- Inward half of a toy robot's left foot, upper part.
- Datum: the floor under the ankle, in the foot's seam plane.
- Outer half: two posts, 43.2 ahead, 25.5 up and 20 behind, 21.5 up, with 4 mm spigots 0.7 past the seam, bored for 2.3 mm screws.
- Two steel pins, 3 by 24, centred on the seam: 33.5 up, and 12 ahead, 27.5 up. Leg bar and link turn on them, both 12 wide.
- Leg shell: stay below 40 up.
- Sole: rim 8.4 up, with side prongs 25.7 from the seam. Its 2.3 mm screw rises 20.3 inward, 11 ahead. Two axles, 30 ahead and 22 behind, reach 12 inward in slots open upward; their tops are 8.5 up and must be held down. The rollers on them reach 9 from the seam and 14 up.
- Load: a push of 70 N at the floor, which puts up to 250 N on a pin, shared by both halves.
- 100,000 a year.

The two pins decide the split: with the seam square to them, each half gets blind seats in line with the mould's opening. The part is ABS, injection moulded, 1.6 thick.

Each seat runs from 6.2 to 12.1 inward in a 6 mm boss and narrows slightly toward its floor, so the pin is held at both ends with no fastener. Half of 250 N on 3 × 5.9 mm is about 7 MPa. The bosses leave 0.2 beside leg bar and link. Above them the top is open from 18.4 ahead to 8.4 behind.

An upright rib, 1.2 thick, joins each boss to the top wall from 7 inward out to the side wall. Without it the link pin's boss would stand 15 out from the side wall on its own, and 125 N at 12 from its root, 6.4 across, would give about 60 MPa, where ABS yields at about 40. Boss and rib together root on about 18 of sloping wall, with four times the section modulus, which leaves about 15 MPa. The outer half bears the other 125 N, so its designer is asked for the same two ribs.

Screws enter from this side, in 5 mm wells that face the other foot and are little seen.

Two ribs end about 0.1 above the axles and keep them in the sole's slots, which saves a clip on each. Another rib takes the sole's screw. Its pilot hole rises across the mould's opening, so a slide cores it.

The top stops at 39.8. The sides reach 25.6, just inside the sole's prongs.

The part in build123d (millimetres):

```python
"""Left foot inner."""

import math
from bisect import bisect
from functools import cache
from itertools import accumulate
from build123d import *

WALL = 1.6
DRAFT = 1
RIB_DRAFT = 0.7
BORE_DRAFT = 0.6
LEAD_IN = 0.4
PILOT_D, SCREW_HOLE, POST_D, WELL_D, WELL_WALL = 1.9, 2.6, 4.8, 5, 1.2
SPIGOT_D, SPIGOT, SEAT = 4, 0.8, 2.4  # a post enters the other half, and the screw's head bears, this far beyond the parting
ANKLE_Z = 33.5
LINK = (-12, -6)  # the levelling link's pins, from hip and ankle (y, z)
FOOT = [(5, -32, 54, -25, 25, 4.2), (12, -32.5, 55, -25.6, 25.6, 4.2), (19, -32, 54, -25.5, 25.5, 4), (25, -30.5, 51, -24.3, 24.3, 3.6), (30, -28, 45, -21.5, 21.5, 3.2),
        (34, -25, 35, -17.3, 17.3, 2.8), (38, -22.5, 24, -13.6, 13.6, 2.6), (43, -21.5, 20, -12.6, 12.6, 2.6)]
FOOT_Z = (8.4, 39.8)
INSTEP = [(24, 49, 17.8), (42, 29.5, 5.8)]  # height, reach ahead, half width
FOOT_SCREWS = [(-43.2, 25.5), (20, 21.5)]
TOE_PRONGS, TOE_PRONG_H, TOE_HALF, TOE_PROUD = [(12.8, 11.4), (16.6, 18), (12.7, 24.4)], 3.6, 9.3, 1.2  # half width and height of each
SOLE_SCREWS, SOLE_BOSS_Z = [(-20.3, -11), (20.3, -11)], 8.75
ROLLER_Y = (-30, 22)
ROLLER_HALF = 9
PIN_D, PIN_CHAMFER, FOOT_PIN_L = 3, 0.3, 24
ANKLE_HALF = 6
FRONT, SIDE, TOP = Plane.XZ, Plane.YZ, Plane.XY  # sketch planes: (x, z) drawn ahead, (y, z) drawn to the left, (x, y) drawn up
PROFILE = Plane((0, 0, 0), x_dir=(0, 0, 1), z_dir=(1, 0, 0))  # for rows up z, parted left from right
CUT = Mode.SUBTRACT
OVERRUN = 0.3


def tan(degrees):
    return math.tan(math.radians(degrees))


def rect(u0, u1, v0, v1, r=0):
    return [(u0, v0, r), (u1, v0, r), (u1, v1, r), (u0, v1, r)]


def flipped(points):
    return [(-p[0], *p[1:]) for p in reversed(points)]


def even_sided(half):
    """A symmetric outline from its half."""
    return [*half, *flipped([p for p in half if p[0]])]


def contour(points, grow=0.0):
    """A closed wire through corners (u, v) or (u, v, radius), moved outward by grow."""
    at = [Vector(p[0], p[1]) for p in points]
    turn = math.copysign(1, sum(a.cross(b).Z for a, b in zip(at, at[1:] + at[:1])))
    corners = []
    for k, p in enumerate(at):
        a, b = (p - at[k - 1]).normalized(), (at[(k + 1) % len(at)] - p).normalized()
        p += Vector(a.Y + b.Y, -a.X - b.X) * (turn * grow / (1 + a.dot(b)))
        if len(points[k]) < 3 or not points[k][2]:
            corners.append((p,))
            continue
        r = max(points[k][2] + grow * math.copysign(1, turn * a.cross(b).Z), 0.1)
        half = math.acos(a.dot(b)) / 2
        corners.append((p - a * r * math.tan(half), p + (b - a).normalized() * r * (1 / math.cos(half) - 1), p + b * r * math.tan(half)))
    edges = []
    for this, following in zip(corners, corners[1:] + corners[:1]):
        if len(this) > 1:
            edges.append(Edge.make_three_point_arc(*this))
        edges.append(Edge.make_line(this[-1], following[0]))
    return Wire(edges)


def prism(at, points, start, end, draft=DRAFT, grow=0.0):
    """The outline drawn from start to end along the plane's normal; it narrows on the way, or widens if draft is negative."""
    first = at.offset(start) * contour(points, grow)
    if not draft:
        return Solid.extrude(Face(first), at.z_dir * (end - start))
    return Solid.make_loft([first, at.offset(end) * contour(points, grow - abs(end - start) * tan(draft))], ruled=True)


def peg(at, centre, d, start, end, draft=RIB_DRAFT):
    """A round prism, d across at its start."""
    base = Plane(at.from_local_coords((*centre, start)), x_dir=at.x_dir.rotate(Axis((0, 0, 0), at.z_dir), 37), z_dir=at.z_dir * math.copysign(1, end - start))
    high = abs(end - start)
    return Solid.make_cone(d / 2, d / 2 - high * tan(draft), high, base) if draft else Solid.make_cylinder(d / 2, high, base)


def turned(at, profile, centre=(0, 0)):
    """A profile of (radius, height) corners, revolved about the plane's normal through centre."""
    return at * Pos(*centre) * Solid.revolve(Face(Plane.XZ * contour(profile)), 360, Axis.Z)


def lead_in(at, centre, d, mouth, way, size=LEAD_IN):
    """The chamfer at the mouth of a bore that opens toward way."""
    deep, over = mouth - way * (size + 0.1), mouth + way * 0.1
    return turned(at, [(0, deep), (d / 2 - 0.1, deep), (d / 2 + size + 0.1, over), (0, over)], centre)


def pin_seat(at, centre, d, floor, mouth):
    """A blind hole that closes on its pin toward the floor, with a chamfer at its mouth."""
    way = math.copysign(1, mouth - floor)
    return peg(at, centre, d - 0.03, floor, mouth + way * 0.1, -BORE_DRAFT) + lead_in(at, centre, d, mouth, way, PIN_CHAMFER)


def trim(at, points, side, wall=0.0):
    """What is cut from a half shell along an outline; the cut face has draft."""
    return prism(at, points, -side, 45 * side, -DRAFT, wall - tan(DRAFT))


def half_of(solid, at, side, wall=0.0):
    """One side of a solid; a room reaches a little past the parting."""
    return solid & prism(at, rect(-300, 300, -300, 300), -side * OVERRUN * bool(wall), 300 * side, 0)


def section(x, y0, y1, z0, z1, n, mid, slope, side, tilt):
    """The outline across X at x: y0 to y1 wide at height mid, z0 to z1 high. n: 2 an ellipse, 3 full, 6 nearly square.
    Both halves lean in from mid by slope, the draft; tilt leans the section itself, which gives an end face its draft."""
    y, half, edges = (y0 + y1) / 2, (y1 - y0) / 2, []
    for high, power in zip((z1 - mid, z0 - mid), n):
        lean, shear = min(slope * abs(high), 0.6 * half), tilt * high
        turns = [k * math.pi / 200 for k in range(201)]
        rise = [abs(math.sin(t)) ** (2 / power) if 0 < k < 200 else 0 for k, t in enumerate(turns)]
        fine = [(x + tilt * mid + shear * r, y + (half - lean * r) * math.copysign(abs(math.cos(t)) ** (2 / power), math.cos(t)), mid + high * r) for t, r in zip(turns, rise)]
        run = [0, *accumulate(math.dist(a, b) for a, b in zip(fine, fine[1:]))]
        spots = [(bisect(run, s := run[-1] * k / 12) - 1, s) for k in range(1, 12)]
        points = [Vector(fine[0]), *(Vector(fine[i]) + (Vector(fine[i + 1]) - Vector(fine[i])) * ((s - run[i]) / (run[i + 1] - run[i])) for i, s in spots), Vector(fine[-1])]
        ways = [Vector(way * shear, -lean, way * high).normalized() * (run[-1] / 12) for way in (1, -1)]
        edges.append(Edge.make_spline(points, ways, parameters=list(range(13)), scale=False))
    return Wire([edges[side < 0], Edge.make_line((x + tilt * mid, y0, mid), (x + tilt * mid, y1, mid))] if side else edges)


def rounded(s, depth, how):
    """Rows that close the end s over depth: a "dome", or "flat" with an edge of that radius."""
    x, y0, y1, z0, z1, n = s
    y, out = (y0 + y1) / 2, []
    for f in (0.12, 0.2, 0.3, 0.4, 0.5, 0.6, 0.7, 0.8, 0.87, 0.93, 0.97, 0.99, 1):
        size, edge = (f, 0) if how == "dome" else (1, abs(depth) * (1 - f))
        out.append((x + depth * (1 - math.sqrt(1 - f * f)), y + (y0 - y) * size + edge, y + (y1 - y) * size - edge, z0 * size + edge, z1 * size - edge, n))
    return out


def even(rows, count):
    """Rows at even steps, on curves that pass through the given ones and never overshoot them."""
    flat = [(*r[:5], *(r[5] if isinstance(r[5], tuple) else (r[5], r[5]))) for r in rows]
    steps = [math.hypot(b[0] - a[0], max(abs(v - u) for u, v in zip(a[1:5], b[1:5]))) for a, b in zip(flat, flat[1:])]
    rates = [[(v - u) / h for u, v in zip(a, b)] for a, b, h in zip(flat, flat[1:], steps)]
    slopes = [rates[0], *([2 * p * q / (p + q) if p * q > 0 else 0 for p, q in zip(a, b)] for a, b in zip(rates, rates[1:])), rates[-1]]
    out = []
    for i in range(count):
        s, k = i * sum(steps) / (count - 1), 0
        while k < len(steps) - 1 and s > steps[k]:
            s, k = s - steps[k], k + 1
        t, h = s / steps[k], steps[k]
        r = [(1 + 2 * t) * (1 - t) ** 2 * a + t * (1 - t) ** 2 * h * p + t * t * (3 - 2 * t) * b + t * t * (t - 1) * h * q for a, b, p, q in zip(flat[k], flat[k + 1], slopes[k], slopes[k + 1])]
        out.append((*r[:5], (r[5], r[6])))
    return out


def body(rows, at, side=0, wall=0.0, start=None, end=None, count=20):
    """A smooth solid along X through rows (x, y0, y1, z0, z1, n), parted at z = 0; side 1 or -1 gives one half.
    start, end: (depth, "dome" or "flat") closes that end; None cuts it square, to be trimmed.
    With wall: the room inside, which runs past the parting. A negative wall gives a skin that much further out."""
    if wall:
        near = lambda k: (rows[max(k - 1, 0)], rows[min(k + 1, len(rows) - 1)])
        level = lambda k: (k == 0 and start or k == len(rows) - 1 and end)
        slope = lambda k, i: 0 if level(k) else (near(k)[1][i] - near(k)[0][i]) / (near(k)[1][0] - near(k)[0][0])
        rows = [(r[0], *(r[i] + wall * math.hypot(1, slope(k, i)) * (1 if i % 2 else -1) for i in range(1, 5)), r[5]) for k, r in enumerate(rows)]
    for way, how in ((1, start), (-1, end)):
        first, rest = (rows[0], rows[1:]) if way > 0 else (rows[-1], rows[-2::-1])
        first = (first[0] + way * wall * bool(how), *first[1:])
        rows = [*(rounded(first, way * max(how[0] - wall, 1), how[1]) if how else [first]), *rest][::way]
    rows, wires = even(rows, count), []
    for k, r in enumerate(rows):
        a, b = rows[max(k - 1, 0)], rows[min(k + 1, count - 1)]
        steep = min(math.hypot(1, max(abs(b[1] - a[1]), abs(b[2] - a[2])) / (b[0] - a[0])), 4)
        tilt = sum(way * max(1 - abs(r[0] - last[0]) / 12, 0) ** 2 for way, last, how in ((1, rows[0], start), (-1, rows[-1], end)) if how and how[1] == "flat")
        wires.append(at * section(*r, -side * OVERRUN * bool(wall), tan(1.5) * steep, side, side * tilt * tan(DRAFT)))
    return Solid.make_loft(wires)


def bevelled(patch, side, edge, across="Y"):
    """The patch with the rim of its foremost (1) or hindmost (-1) face broken, except along the seam, which lies across this axis."""
    if not edge:
        return patch
    face = min(patch.faces(), key=lambda f: side * f.normal_at().Y)
    return patch.chamfer(edge, None, face.edges().filter_by(lambda e: abs((e @ 0.5).X if across == "X" else (e @ 0.5).Y) > 0.5))


def relief(skin, *prisms, edge=0.0, side=1, across="Y"):
    """The patches of a skin that these prisms pick out."""
    return [bevelled(s, side, edge, across) for p in prisms for s in (skin & p).solids()]


def bosses(at, centres, way, side, reach=45, inset=0.0):
    """On the screws' side, tubes round the sunk heads; on the other, the posts that they bite into."""
    if side == way:
        return [peg(at, c, WELL_D + 2 * (WELL_WALL - inset), way * 2.5 * inset, way * reach, -RIB_DRAFT) for c in centres]
    return [peg(at, c, POST_D, 0, side * reach, -RIB_DRAFT) for c in centres]


def spigots(at, centres, way, side):
    """Each post ends in a spigot that locates it in the other half."""
    return [peg(at, c, SPIGOT_D, side * 0.3, way * (SPIGOT - 0.1), 6) for c in centres if side != way]


def screw_holes(at, centres, way, side, reach=45, depth=7):
    socket, hole, head, pilot = SPIGOT_D / 2 + 0.05, SCREW_HOLE / 2, WELL_D / 2, PILOT_D / 2
    if side == way:
        profile = [(0, -0.2), (socket + 0.3, -0.2), (socket, 0.3), (socket, SPIGOT), (hole, SPIGOT), (hole, SEAT), (head, SEAT), (head + reach * tan(BORE_DRAFT), reach), (0, reach)]
    else:
        profile = [(0, SPIGOT), (pilot + 0.2, SPIGOT), (pilot, SPIGOT - 0.4), (pilot - depth * tan(BORE_DRAFT), -depth), (0, -depth)]
    return [turned(at, [(r, way * w) for r, w in profile], c) for c in centres]


def rib(points, side, start=0.0, reach=45, at=FRONT):
    """A rib that runs from start to the shell's wall, thickening on its way."""
    return prism(at, points, side * start, side * reach, -RIB_DRAFT)


@cache
def foot_loft(side, wall=0.0):
    return body(FOOT, PROFILE, side, wall, count=14)


def instep(rows, wall):
    """A faceted block over the toes, slightly pointed for draft."""
    return Solid.make_loft([TOP.offset(z) * contour(even_sided([(0, -ahead - w * tan(3)), (w, -ahead, 2.5), (w, -12)]), -wall * 1.25) for z, ahead, w in rows], ruled=True)


@cache
def foot_skin(side, wall=0.0):
    return (foot_loft(side, wall) + half_of(instep(INSTEP, wall), SIDE, side, wall)) - trim(SIDE, rect(-60, 40, FOOT_Z[1], 60), side, wall)


FOOT_PINS = [(0, ANKLE_Z), (LINK[0], ANKLE_Z + LINK[1])]


def foot_cut(side):
    return trim(SIDE, rect(-60, 40, -5, FOOT_Z[0]), side)


def ankle_slot(side):
    return prism(SIDE, rect(-18.4, 8.4, FOOT_Z[1] - 4, FOOT_Z[1] + 1), -side, side * (ANKLE_HALF + 0.2))


def toe(side):
    """A plate that runs down from the instep, and on it a spine with three prongs a side; they taper for draft."""
    h, taper, prongs = TOE_PRONG_H / 2, 0.3, []
    for k, (w, z) in enumerate(TOE_PRONGS):
        prongs += [(TOE_HALF, z - h - taper, 1) if k else (0, z - h - taper), (w, z - h, 1.5), (w, z + h, 1.5), (TOE_HALF, z + h + taper, 1) if k < 2 else (0, z + h + taper)]
    plate, spine = [(0, 18.2), (15.4, 18.6), (15, 29.4), (0, 29.8)], [(0, FOOT_Z[0] + 0.4), (3.9, FOOT_Z[0] + 0.7, 2.8), (3.9, 28.3, 2.8), (0, 28.6)]
    picked = lambda half, start: prism(FRONT, half if side > 0 else flipped(half), start, 60, 0)
    return [*relief(foot_loft(side, -0.5), picked(plate, 38)), *relief(foot_loft(side, -TOE_PROUD), picked(prongs, 44), edge=0.5, across="X"),
            *relief(foot_loft(side, -2 * TOE_PROUD), picked(spine, 40), edge=1, across="X")]


def sole_pilot(side, past=0.0):
    return peg(TOP, SOLE_SCREWS[side > 0], PILOT_D - 0.15, SOLE_BOSS_Z + 7, SOLE_BOSS_Z - 1 - past, -BORE_DRAFT)


@cache
def foot_half(side):
    x, y = SOLE_SCREWS[1]
    with BuildPart() as room:
        add(foot_skin(side, WALL))
        add([*bosses(SIDE, FOOT_SCREWS, -1, side), *(peg(SIDE, c, PIN_D + 3, side * (ANKLE_HALF + 0.2), side * 40, -RIB_DRAFT) for c in FOOT_PINS)], mode=CUT)
        add([*(rib(rect(v - 0.6, v + 0.6, 6, 14), side, ROLLER_HALF + 0.4, at=SIDE) for v in ROLLER_Y), rib(rect(y - 2.2, y + 2.2, 6, 17), side, x - 2.3, at=SIDE)], mode=CUT)  # bear on the axles; takes the sole's screw
        add([rib(rect(v - 0.6, v + 0.6, z, FOOT_Z[1]), side, ANKLE_HALF + 1, at=SIDE) for v, z in FOOT_PINS], mode=CUT)  # tie the pins' bosses to the top wall
    with BuildPart() as shell:
        add(foot_skin(side))
        add(half_of(instep([(z, reach + 0.8, w - 3.4) for z, reach, w in INSTEP], 0), SIDE, side) & prism(SIDE, rect(-50, -33, 31, 37), 0, side * 20))  # panel on the instep
        add(toe(side))
        add(room.part, mode=CUT)
        add(foot_cut(side), mode=CUT)
        if side > 0:
            add(spigots(SIDE, FOOT_SCREWS, -1, side))
        add([*screw_holes(SIDE, FOOT_SCREWS, -1, side), ankle_slot(side), sole_pilot(side), *(pin_seat(SIDE, c, PIN_D, side * (FOOT_PIN_L / 2 + 0.1), side * (ANKLE_HALF + 0.2)) for c in FOOT_PINS)], mode=CUT)
    return shell.part


result = foot_half(-1)
```
